This lid closes a small exhaust filter capsule in a cleanroom vacuum wand, which is replaced whole, and leads 0.6 l/min from the pump's hose to the medium without any leak past it. Taking the centre of the cup's rim as datum, the polycarbonate cup is a round-ended 29 x 14 mm with a rim 1.2 mm wide; a ledge 1.9 mm below the rim carries a medium of 26.4 x 11.4 x 1 mm, open over 24.2 x 9.2 mm, whose edge seals when squeezed by 30%; and a 6 x 4 mm hose comes down 10.5 mm along the length from the centre and ends 2.2 mm above the rim. The capsule lies in a bore of 15.4 mm radius whose axis is 2.5 mm to one side of its long centreline, and 2,000 lids are needed a year.

Air must not get round the medium's edge or out at the joint. I injection-mould the lid in polycarbonate, like the cup, so that the two can be welded ultrasonically. A ridge 0.3 mm high runs along the middle of the cup's rim and melts to form the seam.

Inside the rim a tongue reaches down 1.2 mm. The ledge is 1.9 mm deep, so 0.7 mm is left for the 1 mm medium, which gives the 30% squeeze. The tongue has 0.1 mm of play a side in the cup.

The hose enters near one end, so the lid is hollow over the whole open area. This lets air spread before it crosses about 200 mm² of medium at 10,000 / 200 = 50 mm/s. 

The hose stretches over a barb with a 4.8 mm crest and a 4.2 mm shank. Two slides form only the shank, so no mould seam crosses the crest, where it could leak.

The part in OpenSCAD (millimetres):

```openscad
// Filter lid. Its tongue enters the cup and squeezes the medium's rim onto the ledge.

$fn = 96;

DRAFT = 1;
LONG_DRAFT = 0.6;  // on long cores and ribs
PLAY = 0.1;  // a side, where mouldings are bonded or welded
RIDGE_H = 0.3;  // melts down in welding
NIPPLE_CONE = 1.5;
BARB_D = 4.8;
BARB_BORE = 1.8;
BARB_L = 6.5;
OUTLET_X = 10.5;
FILTER_L = 29;
FILTER_W = 14;
FILTER_WALL = 1.2;
FILTER_LEDGE = 2.7;
FILTER_H = 4.6;
LID_H = 2.2;
MEDIUM_T = 1;
MEDIUM_SQUEEZE = 0.3;
HOSE_BORE = 4;

tongue = FILTER_H - FILTER_LEDGE - MEDIUM_T + MEDIUM_SQUEEZE;
eps = 0.01;

// A round pin on Z, d across at start, that narrows toward end.
module pin(d, start, end, draft = LONG_DRAFT) {
    h = end - start;
    translate([0, 0, start])
        cylinder(h = h, r1 = d / 2, r2 = d / 2 - h * tan(draft));
}

// The filter's outline, inset and raised to h, narrowing upward by the draft.
module filter_block(inset, h, draft = DRAFT) {
    hull()
        for (side = [-1, 1])
            translate([side * (FILTER_L - FILTER_W) / 2, 0, 0])
                pin(FILTER_W - 2 * inset, 0, h, draft);
}

// The energy director of an ultrasonic weld: it hangs under z = 0, along an outline.
module weld_ridge(inset) {
    mirror([0, 0, 1])
        difference() {
            filter_block(inset - RIDGE_H - 0.05, RIDGE_H, 45);
            translate([0, 0, -eps])
                filter_block(inset + RIDGE_H + 0.05 + eps, RIDGE_H + 2 * eps, -45);
        }
}

// A hose barb, not yet bored.
module barb() {
    r = HOSE_BORE / 2;
    crest = BARB_L - NIPPLE_CONE;
    rotate_extrude()
        polygon([
            [0, -eps], [r + 0.1, -eps], [r + 0.1, crest],
            [BARB_D / 2, crest], [r - 0.2, BARB_L], [0, BARB_L]
        ]);
}

difference() {
    union() {
        filter_block(0, LID_H);
        mirror([0, 0, 1])
            filter_block(FILTER_WALL + PLAY, tongue);
        weld_ridge(FILTER_WALL / 2);
        translate([OUTLET_X, 0, LID_H])
            barb();
    }
    translate([0, 0, -tongue - eps])
        filter_block(2 * FILTER_WALL, tongue + LID_H - FILTER_WALL + eps);
    translate([OUTLET_X, 0, LID_H])
        pin(BARB_BORE, -LID_H, BARB_L + eps);
}
```
